- Job: clamp the fixed shaft of a hub motor up into its seat, and keep the shaft from turning.
- Shaft: 15 mm, with a flat 6 mm from its centre. The flat is 9 mm wide and faces down.
- The seat is in an aluminium arm 24 mm wide. Datum: the shaft's axis. The arm has M6 threads at 13.5 mm on either side of it, in a face 44 mm long that lies 0.5 mm above the flat.
- Motor torque: 5 N m at the current limit, in both directions, with shocks from door sills.
- Screw tension: 5 kN each.
- Indoor floor level, with dust and damp mopping.
- 2,000 a year.

The cap touches only the shaft's flat, so the whole screw tension bends it. With 5 kN in each screw, the moment in the middle of the cap is 5 kN x 11.25 mm = 56 N m. A section 24 x 8 mm has 256 mm³, so the stress is 220 MPa. That is too close to the yield of S235; S355 leaves a fair margin.

Torque is the smaller load. At the edge of the flat, 4.5 mm from the centre, 5 N m makes 1.1 kN, against 10 kN of clamping.

The shape is a plain rectangle, 24 x 44 mm, that matches the arm's face, with 3 mm corners and two 6.6 mm holes. It is laser-cut from plate, drilled, tumbled to take off the edges, and zinc-plated against mop water. It has no top or bottom, so it cannot be fitted the wrong way up.

The part in OpenSCAD (millimetres):

```openscad
// Axle cap. It bears on the shaft's flat, and so takes the motor's torque.
//
// Its underside lies on z = 0; the shaft's axis runs along x at z = 14.

$fn = 96;

CLEAR = 6.6;  // clearance hole for M6, ISO 273 medium
LINK_W = 24;
SADDLE = [22, -5.5];
CAP_T = 8;
CAP_SCREWS = [for (y = [13.5, -13.5]) [0, y]];
CORNER_R = 3;

// Round holes, to be cut from a sketch.
module holes(points, d) {
    for (p = points)
        translate(p) circle(d = d);
}

linear_extrude(CAP_T)
    difference() {
        offset(r = CORNER_R)
            square([LINK_W - 2 * CORNER_R, 2 * SADDLE[0] - 2 * CORNER_R], center = true);
        holes(CAP_SCREWS, CLEAR);
    }
```
